When a child holds a toy's wheel still, the last gear of its drive must slip and click instead of losing teeth. This gear works with a separate clutch that sits inside it and is pressed on the output shaft.

Measure from the gear's axis and its lower face.
- Driving pinion: 10 teeth, module 0.5, profile shift +0.3, at a distance of 10.5 mm. It covers heights from 0 to 3.2 mm.
- Reduction: 3.2 to 1.
- Clutch sleeve: 5.2 mm across, runs through the gear.
- Clutch arms: from 0.95 mm upward. Their four teeth stand at 72, 108, 252 and 288 degrees, reach a radius of 6.05 mm and have 30 degree flanks.
- The clutch slips at about 70 N mm, either way.
- Output speed: 76 rpm.
- Needed: 400,000 a year.

The gear must carry 70 N mm on its teeth and let sprung teeth click past inside. Acetal does both with little wear, and injection moulding gives inner and outer shapes in one piece.

Outside are 32 teeth of module 0.5 with a shift of −0.3, which matches the pinion's +0.3 at 10.5 mm. They are 3.2 mm wide. At the slipping torque the tooth force is 70/8 = 8.75 N, and the root stress about 8.75/(3.2 × 0.5 × 0.34) = 16 MPa.

Inside is a pocket of 5.8 mm radius. Its ten notches are 36 degrees apart, so all four clutch teeth drop in together. Between notch and tooth root, 1.16 mm of rim remains.

A web 0.9 mm thick closes the bottom. Its 5.3 mm bore turns on the clutch's sleeve when the clutch slips. The pocket is open at the top, so the mould opens straight.

The model, in CadQuery:

```python
"""Output gear. It turns free on the sleeve of its clutch."""

from math import acos, cos, degrees, pi, radians, sin, tan
import cadquery as cq

MODULE = 0.5
WHEEL_TEETH = 32
SHIFT = 0.3
THINNING = 0.03
OUTPUT_WIDTH = 3.2
CLUTCH_R, CLUTCH_NOTCHES, CLUTCH_RISE, CLUTCH_RAMP, CLUTCH_ARM, CLUTCH_WEB, CLUTCH_SLEEVE = 5.8, 10, 0.25, 30, (4.6, 5.5), 0.9, 5.2
RUN = 0.1


def polar(radius, angle):
    return radius * cos(radians(angle)), radius * sin(radians(angle))


def gear_outline(teeth, module, shift=0.0, phase=0.0):
    """Involute teeth of 20 degrees; one is centred on the angle phase. A wheel, which has the negative shift, gets round roots."""
    pressure, pitch = radians(20), teeth * module / 2
    base, root, tip = pitch * cos(pressure), pitch + (shift - 1.25) * module, pitch + (shift + 1) * module
    thick = module * (pi / 2 + 2 * shift * tan(pressure)) - THINNING * module / MODULE

    def half(r):
        a = acos(min(base / r, 1))
        return degrees(thick / 2 / pitch + tan(pressure) - pressure - tan(a) + a)

    start = max(base, root)
    middle = (start + tip) / 2
    outline = cq.Workplane("XY").moveTo(*polar(start, phase - half(start)))
    for k in range(teeth):
        a, b = phase + 360 * k / teeth, phase + 360 * (k + 1) / teeth
        outline = (
            outline.threePointArc(polar(middle, a - half(middle)), polar(tip, a - half(tip)))
            .lineTo(*polar(tip, a + half(tip)))
            .threePointArc(polar(middle, a + half(middle)), polar(start, a + half(start)))
        )
        gap_end = polar(start, b - half(start))
        if shift < 0:
            outline = outline.threePointArc(polar(root, (a + b) / 2), gap_end)
        else:
            outline = outline.lineTo(*polar(root, a + half(start))).lineTo(*polar(root, b - half(start))).lineTo(*gap_end)
    return outline.close()


def clutch_tooth(more=0.0):
    """The tooth on the x axis; with more, its notch."""
    tip, foot = CLUTCH_R + CLUTCH_RISE + more, CLUTCH_ARM[1] - 0.15
    half = (tip - foot) / tan(radians(CLUTCH_RAMP))
    return [(foot - 0.3, -half), (foot, -half), (tip, 0), (foot, half), (foot - 0.3, half)]


floor = cq.Workplane("XY").workplane(offset=CLUTCH_WEB)
pocket = floor.circle(CLUTCH_R).extrude(OUTPUT_WIDTH)
notch = floor.polyline(clutch_tooth(0.01)).close().extrude(OUTPUT_WIDTH)
for k in range(CLUTCH_NOTCHES):
    pocket = pocket.union(notch.rotate((0, 0, 0), (0, 0, 1), 360 * k / CLUTCH_NOTCHES))

bore = cq.Workplane("XY").circle((CLUTCH_SLEEVE + RUN) / 2).extrude(OUTPUT_WIDTH)

result = gear_outline(WHEEL_TEETH, MODULE, -SHIFT).extrude(OUTPUT_WIDTH).cut(pocket).cut(bore)
```
